This is the scaly upper shell of a toy snake's head, 200,000 a year, which must survive falls from 0.8 m. From the neck hinge's upright axis (x forward, z up from the floor), it meets the lower shell along a lip that dips from z 12.4 at the hinge to 10.2 at x 13 and rises to 20.9 at the snout, x 50.3; the lower shell offers 1.9 mm screw holes at x 41.5, y ±5.5, in 3.8 mm sockets with floors at z 19.8, and at x 7.8, y ±12, where gearbox ears reach up to z 11.8. It also takes the neck's 2.8 mm hinge peg, 5 mm eyes with 2 mm stems seated at x 34, y ±11.5, z 24.8, a 5.2 mm dome with a 7 mm flange seated from inside at x 22.2, z 29.9, board tabs to be held down at x 26, y ±8.3, z 25.6, and a tongue 2.9 x 1 mm that leaves the snout at z 20.9, rising 9 degrees.

The shell carries many small seats on a curved skin, so it is moulded in ABS with a 1.2 mm wall. It is drawn upward, and a slide on each side forms the eye sockets, the pits and the cheek scales, which an upward pull would tear.

Four 3.6 mm bosses are cored 8.6 mm deep for 1.7 mm tapping screws. The front two end at z 19.8 and enter the lower shell's sockets, so they also line the halves up. The rear two end at z 11.8, on the gearbox ears.

The dome's hole is 5.35 mm, with a 7.2 mm recess below it. The flange therefore seats from inside and cannot be pulled out. Each eye has a 5.1 mm socket and a 2.2 mm bore for its stem. Two 1.2 mm ribs end at z 25.6, on top of the board's tabs. The hinge hole is 3 mm, and the mouth leaves the tongue 0.3 mm on each side.

The part in CadQuery (millimetres):

```python
"""Upper head."""

import math
import cadquery as cq

DRAFT = 0.75
PILOT_D = 1.3
BOSS_D = 3.6
MID = 12.8  # height of the body's widest line
GIRTHS = [(10.8, 4.5, 25), (10.9, 4.3, 24.8), (11.3, 4, 24.8), (11.6, 3.8, 24.9), (12, 3.5, 25), (12.6, 3.2, 25.1), (13.2, 2.9, 25.2),
          (13.7, 2.7, 25.2), (14, 2.6, 25.2), (14.2, 2.6, 25.1), (14.2, 2.6, 25.1), (14.2, 2.6, 25.1), (14.2, 2.6, 25.1), (14.2, 2.6, 25.1),
          (13.8, 2.8, 24.7), (13.1, 3.1, 24.1), (12.2, 3.4, 23.3), (11.1, 3.8, 22.4), (10, 4.1, 21.6), (9, 4.4, 20.7), (8.2, 4.6, 20)]
RIM, GAP = 3, 0.5  # a rim lies this far behind its hinge, and the next link starts a gap further on
SWING = 14  # the rims meet at this angle, either way
PEG_HOLE = 3
HEAD_SCALE_WIDTH = 2.8
SCALE_PROUD = 0.25
HEAD_ROWS = [(-4, 12.8, 10.8, 7.8, 21.6, 25, 4.5, 0), (0.3, 12.4, 10.9, 7.9, 21.6, 25, 4.5, 0), (1.4, 12, 11.5, 8.4, 21.7, 25, 4.4, 0),
             (2.7, 11.5, 12.9, 9.9, 22.4, 25.2, 4.3, 0), (7, 10.7, 15.1, 11.7, 23.9, 26.5, 3.9, 0), (13, 10.2, 17.1, 12.8, 25.9, 29, 3.6, 0),
             (20, 10.4, 18.1, 13.1, 27.1, 31.1, 3.5, 0), (26, 11.6, 18, 13.2, 27.6, 32, 4, 15), (30, 12.8, 17.4, 13.5, 28, 32.3, 6.3, 55),
             (34, 14.3, 16.3, 14.2, 28.4, 32.3, 9.7, 90), (38, 15.9, 14.7, 12, 28.9, 32.2, 12.3, 60), (42, 17.5, 12.4, 8.6, 29.4, 31.8, 14.5, 45),
             (45.5, 19.1, 9.6, 5.6, 29.6, 31.2, 16.4, 35), (47.7, 20.1, 7.2, 4.2, 27.8, 29.1, 17.6, 20), (49.5, 20.7, 4.6, 3, 24.7, 25.5, 18.7, 0),
             (50.3, 20.9, 2.8, 1.9, 22.4, 22.9, 19.2, 0)]
HEAD_WALL = 1.2
EYE, EYE_D, EYE_STEM = (34, 11.5, 24.8), 5, 2  # the middle of the socket's floor
BROW_ROLL = [(27.5, 12.2, 27.1), (31, 13, 27.9), (34.2, 13.5, 28.3), (38, 11.5, 28.6), (42, 8.1, 29.1), (45.1, 4.9, 29.5), (46.5, 0, 29.8)]
BROW_R = 0.8  # of that rounded ridge, which runs over the eyes and round the snout
CHEEK_LINE = [(3, 19), (13, 22.6), (23, 24.4), (28, 27.4), (34, 28.3), (38, 28.7), (45.5, 29.4)]  # under it, slides mould the cheeks from the sides
LIP_ARCH = (2.2, 1.5, 0.7)  # the notch over the tongue: half width, height, depth
PITS = [(42.5, 21.8, 1.5), (44.5, 26.5, 1)]  # heat pit and nostril: x, z, radius
DOME_X = 22.2
DOME_D = 5.2
DOME_SEAT = 29.9
DOME_FLANGE = 7
FRONT_SCREW, FRONT_JOINT = (41.5, 5.5), 20.4  # place in plan, and the height at which the two bosses meet
REAR_SCREW, REAR_JOINT = (7.8, 12), 10.6
MODULE = 0.3
TONGUE_TEETH, CRANK_TEETH = 14, 36
WHEEL_D = 22
AXLE = (22, WHEEL_D / 2)
BOX_HALF = 9
EAR = 1.2  # the gearbox's ears lie between the head's rear bosses
BOARD_Z = 24.6
BOARD_T = 1
BOARD_TAB = (23.5, 28.5)
TONGUE_SLOPE, TONGUE_T, TONGUE_W = 9, 1, 2.9
GUIDE_PLAY = 0.3


def toward(start, distance, angle):
    return (start[0] + distance * math.cos(math.radians(angle)), start[1] + distance * math.sin(math.radians(angle)))


def centres(teeth, other):
    return MODULE * (teeth + other) / 2


CRANK = toward(AXLE, centres(TONGUE_TEETH, CRANK_TEETH), 55)
SLIDE = cq.Location((CRANK[0], 0, CRANK[1]), (0, 1, 0), -TONGUE_SLOPE)  # x runs out along the tongue


def post(at, d, length, way=(0, 0, 1), draft=DRAFT):
    """A round boss or core pin that is d across at its free end and widens toward its root."""
    at, way = cq.Vector(*at), cq.Vector(*way)
    if not draft:
        return cq.Solid.makeCylinder(d / 2, length, at, way)
    return cq.Solid.makeCone(d / 2, d / 2 + length * math.tan(math.radians(draft)), length, at, way)


def rib(at, size, length):
    """The same with a rectangular end."""
    more = 2 * length * math.tan(math.radians(DRAFT))
    return (
        cq.Workplane("XY", origin=at)
        .rect(*size)
        .workplane(offset=length)
        .rect(size[0] + more, size[1] + more)
        .loft(ruled=True)
    )


def pilot(x, y, z, depth):
    """A tapping screw's hole from z upward; tall bosses are cored deeper, against sink marks."""
    return post((x, y, z + depth), PILOT_D - 0.01 * depth, depth + 0.5, (0, 0, -1), 0.6)


def blend(a, b, share):
    return tuple(u + (v - u) * share for u, v in zip(a, b))


def running(steps):
    """The running total of the steps, from 0."""
    run = [0]
    for step in steps:
        run.append(run[-1] + step)
    return run


def span_at(marks, mark):
    """The index of the span between marks in which a mark lies."""
    return min(max(sum(m <= mark for m in marks) - 1, 0), len(marks) - 2)


def path(points):
    """The length of a run of points, and a function that gives the point at a share of that length."""
    points = [p.toTuple() for p in points]
    run = running(math.dist(a, b) for a, b in zip(points, points[1:]))

    def at(share):
        k = span_at(run, share * run[-1])
        return cq.Vector(*blend(points[k], points[k + 1], (share * run[-1] - run[k]) / (run[k + 1] - run[k])))

    return run[-1], at


def shingle(skin, length, width, pull):
    """One scale, which rises out of the skin toward the tail. The edge that looks toward the parting slopes along the pull of its mould half,
    so a scale grows shallower as the wall grows steeper; next to the parting there is none."""
    steep = skin.zDir.dot(pull)
    if abs(steep) < 0.11:
        return []
    proud = SCALE_PROUD * min(1, 0.2 + 1.3 * abs(steep))
    top = skin.rotated((0, math.degrees(1.35 * proud / length), 0))
    middle = skin.origin + skin.zDir * (0.3 * proud)
    depth = proud + 0.09 + 0.25 * steep ** 4
    along, across = (pull.dot(axis) / pull.dot(top.zDir) * depth / 2 for axis in (top.xDir, top.yDir))
    half = width / 2 - abs(across)
    long = (length / 2 - abs(along)) * math.sqrt(max(2 * half / width, 0))
    if min(half, long) < 0.2:
        return []
    root = middle - top.zDir * depth
    face = middle + top.xDir * along + top.yDir * across
    return [cq.Solid.makeLoft([cq.Wire.makeEllipse(length / 2, width / 2, root, top.zDir, top.xDir),
                               cq.Wire.makeEllipse(long, half, face, top.zDir, top.xDir)], True)]


def scales(profile, rows, width, keep, pull):
    """Staggered rows of scales. profile(share) gives the skin's points down the left side, from the front (0) to the back (1)."""
    step, pads = 1 / (rows + 0.2), []
    for row in range(rows):
        (total, here), (_, ahead), (_, behind) = (path(profile((row + 0.55 + shift) * step)) for shift in (0, -0.2, 0.2))
        for k in range(int(total / width)):
            s = (k + row % 2 / 2) * width / total
            at, forward = here(s), ahead(s) - behind(s)
            across = here(s + 0.5 / total) - here(s - 0.5 / total) if s else cq.Vector(0, 1, 0)
            normal = forward.cross(across).normalized()
            lengthwise = across.cross(normal).normalized()
            length = min(2.9 * forward.dot(lengthwise), 1.5 * width)
            for side in (1, -1) if s else (1,):
                place, x_dir, z_dir = (cq.Vector(v.x, side * v.y, v.z) for v in (at, lengthwise, normal))
                if keep(place):
                    pads += shingle(cq.Plane(place, x_dir, z_dir), length, 0.88 * width, pull(place))
    return pads


def relief(hinge):
    """How steeply both rims of a hinge fall back toward the flanks, so that they meet there at the full swing."""
    return math.tan((math.radians(SWING) - GAP / GIRTHS[hinge][0]) / 2)


def between_rims(front, rear, rear_fall):
    """An upright prism on a symmetric plan, with draft both ways from the widest line."""
    flank = rear + 22 * rear_fall
    return (
        cq.Workplane("XY", origin=(0, 0, MID))
        .polyline([(front, 22), (flank, 22), (rear, 0), (flank, -22), (front, -22)])
        .close()
        .extrude(24, taper=DRAFT)
        .mirror("XY", (0, 0, MID), union=True)
    )


def peg_holes(x):
    return post((x, 0, -1), PEG_HOLE, 40, draft=0)


def smooth_row(rows, marks, mark):
    """The row at a mark between the rows' own, on curves that pass through them and never overshoot."""
    k = span_at(marks, mark)
    rate = lambda i: [(v - u) / (marks[i + 1] - marks[i]) for u, v in zip(rows[i], rows[i + 1])]
    slope = lambda i: [2 * p * q / (p + q) if p * q > 0 else 0 for p, q in zip(rate(max(i - 1, 0)), rate(min(i, len(rows) - 2)))]
    h = marks[k + 1] - marks[k]
    t = (mark - marks[k]) / h
    return tuple((1 + 2 * t) * (1 - t) ** 2 * a + t * (1 - t) ** 2 * h * p + t * t * (3 - 2 * t) * b + t * t * (t - 1) * h * q
                 for a, b, p, q in zip(rows[k], rows[k + 1], slope(k), slope(k + 1)))


HEAD_MARKS = running(math.hypot(b[0] - a[0], b[2] - a[2], b[5] - a[5]) for a, b in zip(HEAD_ROWS, HEAD_ROWS[1:]))


def head_row(share):
    return smooth_row(HEAD_ROWS, HEAD_MARKS, share * HEAD_MARKS[-1])


EVEN_ROWS = [head_row(k / 39) for k in range(40)]
FINE_ROWS = [head_row(k / 400) for k in range(401)]


def head_rows(wall=0.0):
    """Rows at even steps; with a wall, those of the room inside, which has no overhang."""
    if not wall:
        return EVEN_ROWS
    rows = []
    last = HEAD_ROWS[-1][0] - wall - 0.5
    for row in [r for r in EVEN_ROWS if r[0] < last - 0.4] + [min(FINE_ROWS, key=lambda r: abs(r[0] - last))]:
        near = [(r, math.sqrt(wall ** 2 - (r[0] - row[0]) ** 2)) for r in FINE_ROWS if abs(r[0] - row[0]) < wall]
        under = lambda column, share: min(r[column] - share * by for r, by in near)
        hollow = max(row[7] - 25, 0) / 65  # under the brow
        rows.append((row[0], row[1], under(2, 1), under(3, 0.8 + row[7] / 200) - 1.6 * hollow, under(4, 0.7), under(5, 1),
                     row[6], min(row[7], 42)))
    return [(rows[0][0] - 1, *rows[0][1:]), *rows[1:]]


def skull_edges(x, lip, half, brow_y, brow_z, crown, throat, crease):
    """Left cheek, crown and right cheek."""
    fall = math.atan(2.3 * (crown - brow_z) / brow_y)
    rise = fall + math.radians(crease)
    reach, span = 0.35 * math.hypot(half - brow_y, brow_z - lip), math.hypot(brow_y, crown - brow_z)
    cheek = [(half, lip), (half - 0.06 * reach, lip + reach), (brow_y + reach * math.cos(rise), brow_z - reach * math.sin(rise)), (brow_y, brow_z)]
    left, right = (cq.Edge.makeBezier([cq.Vector(x, side * y, z) for y, z in cheek]) for side in (1, -1))
    ways = [cq.Vector(0, -math.cos(fall), way * math.sin(fall)) * (1.05 * span) for way in (1, -1)]
    top = [cq.Vector(x, brow_y, brow_z), cq.Vector(x, 0, crown), cq.Vector(x, -brow_y, brow_z)]
    return [left, cq.Edge.makeSpline(top, tangents=ways, parameters=[0.0, 1.0, 2.0], scale=False), right]


def head_half(wall=0.0):
    """The head above the lip; with a wall, the room in it, which reaches past the lip."""
    sections = []
    for x, lip, half, *upper in head_rows(wall):
        lip -= 1 if wall else 0
        floor = cq.Edge.makeLine(cq.Vector(x, -half, lip), cq.Vector(x, half, lip))
        sections.append(cq.Wire.assembleEdges([*skull_edges(x, lip, half, *upper), floor]))
    return cq.Solid.makeLoft(sections)


BROW_LINE = cq.Edge.makeSpline([cq.Vector(*at) for at in BROW_ROLL + [(x, -y, z) for x, y, z in BROW_ROLL[-2::-1]]])


def head_scales():
    def profile(share):
        left, crown, _ = skull_edges(*head_row(0.865 - 0.84 * share))
        return crown.positions([0.5 - k / 24 for k in range(12)]) + left.positions([1 - k / 16 for k in range(17)])

    def keep(p):
        row = min(EVEN_ROWS, key=lambda r: abs(r[0] - p.x))
        on_brow = BROW_LINE.distance(cq.Vertex.makeVertex(p.x, p.y, p.z)) < BROW_R + 0.8
        at_eye = math.hypot(p.x - EYE[0], 1.2 * (p.z - EYE[2])) < 4.7 and abs(p.y) > 8 and p.z < row[4]
        at_pit = any(math.hypot(p.x - x, p.z - z) < r + 1.2 and p.z < row[4] for x, z, r in PITS)
        at_hole = math.hypot(p.x - DOME_X, p.y) < DOME_D / 2 + 1.6 or math.hypot(p.x, p.y) < PEG_HOLE / 2 + 1.8
        in_nape = 0 < p.x < 3.8 and abs(p.y) > 6
        return p.z > row[1] + 1.8 and not (on_brow or at_eye or at_pit or at_hole or in_nape)

    def pull(p):
        line = smooth_row(CHEEK_LINE, [x for x, _ in CHEEK_LINE], p.x)[1]
        if p.x > CHEEK_LINE[0][0] and abs(p.y) > 5 and p.z < line:
            return cq.Vector(0, math.copysign(1, p.y), 0)
        return cq.Vector(0, 0, 1)

    return scales(profile, 18, HEAD_SCALE_WIDTH, keep, pull)


def head_screws():
    return [(x, side * y, joint) for (x, y), joint in ((FRONT_SCREW, FRONT_JOINT), (REAR_SCREW, REAR_JOINT)) for side in (1, -1)]


def mouth():
    wide, high = TONGUE_W + 2 * GUIDE_PLAY, TONGUE_T + GUIDE_PLAY
    return cq.Solid.makeBox(12, wide, high, cq.Vector(16, -wide / 2, -high / 2)).moved(SLIDE)


def lip_arch():
    half, high, deep = LIP_ARCH
    return cq.Workplane("YZ", origin=(HEAD_ROWS[-1][0] - deep, 0, HEAD_ROWS[-1][1])).ellipse(half, high).extrude(2)


def head_shell():
    return (
        cq.Workplane(obj=head_half())
        .intersect(between_rims(70, -RIM, relief(0)))
        .cut(cq.Workplane(obj=head_half(HEAD_WALL)))
        .cut(cq.Workplane(obj=peg_holes(0)))
        .cut(cq.Workplane(obj=mouth()))
    )


def brow():
    rings = []
    for k in range(25):
        along = BROW_LINE.tangentAt(k / 24)
        plane = cq.Plane(BROW_LINE.positionAt(k / 24), along.cross(cq.Vector(0, 0, -1)), along)
        rings.append(cq.Workplane(plane).circle(BROW_R).val())
    return cq.Solid.makeLoft(rings)


def cheek_point(x, z):
    """Where the left cheek is at that x and height."""
    row = min(FINE_ROWS, key=lambda r: abs(r[0] - x))
    return min(skull_edges(*row)[0].positions([k / 40 for k in range(41)]), key=lambda p: abs(p.z - z))


eye_x, eye_y, eye_z = EYE
head = head_shell().union(cq.Workplane(obj=brow())).cut(lip_arch())

ends = [(x, y, joint + (EAR if x == REAR_SCREW[0] else -0.6)) for x, y, joint in head_screws()]  # the front bosses are spigots
fittings = cq.Workplane(obj=post((DOME_X, 0, DOME_SEAT), DOME_FLANGE + 0.4, 3))
for end in ends:
    fittings = fittings.union(cq.Workplane(obj=post(end, BOSS_D, 20)))
for side in (1, -1):
    fittings = (
        fittings
        .union(rib((REAR_SCREW[0], side * (REAR_SCREW[1] + 2.4), REAR_JOINT + EAR + 1), (2.4, 4), 15))
        .union(rib((eye_x, side * (eye_y + 2), eye_z - EYE_D / 2 - 1), (EYE_D + 2, 6.4), 12))  # backs the eye's socket
        .union(rib((sum(BOARD_TAB) / 2, side * (BOX_HALF + 0.6), BOARD_Z + BOARD_T), (1.2, 4), 7))  # holds the board's tab down on the gearbox
    )
head = head.union(fittings.intersect(cq.Workplane(obj=head_half(HEAD_WALL / 2))))

for end in ends:
    head = head.cut(cq.Workplane(obj=pilot(*end, 8.6)))
head = head.cut(cq.Workplane(obj=post((DOME_X, 0, DOME_SEAT - 0.5), DOME_D + 0.15, 4, draft=0)))
head = head.cut(cq.Workplane(obj=post((DOME_X, 0, DOME_SEAT), DOME_FLANGE + 0.2, 2, (0, 0, -1))))
for side in (1, -1):
    head = head.cut(cq.Workplane(obj=post((eye_x, side * eye_y, eye_z), EYE_D + 0.1, 6, (0, side, 0), 3)))
    head = head.cut(cq.Workplane(obj=post((eye_x, side * (eye_y - 1.5), eye_z), EYE_STEM + 0.2, 2, (0, side, 0), 0)))
    for x, z, r in PITS:
        at = cheek_point(x, z)
        head = head.cut(cq.Workplane("XY").sphere(r).translate((at.x + 0.5 * r, side * (at.y + 0.55 * r), at.z + 0.15 * r)))

result = cq.Workplane(obj=head.val().fuse(*head_scales()).clean())
```
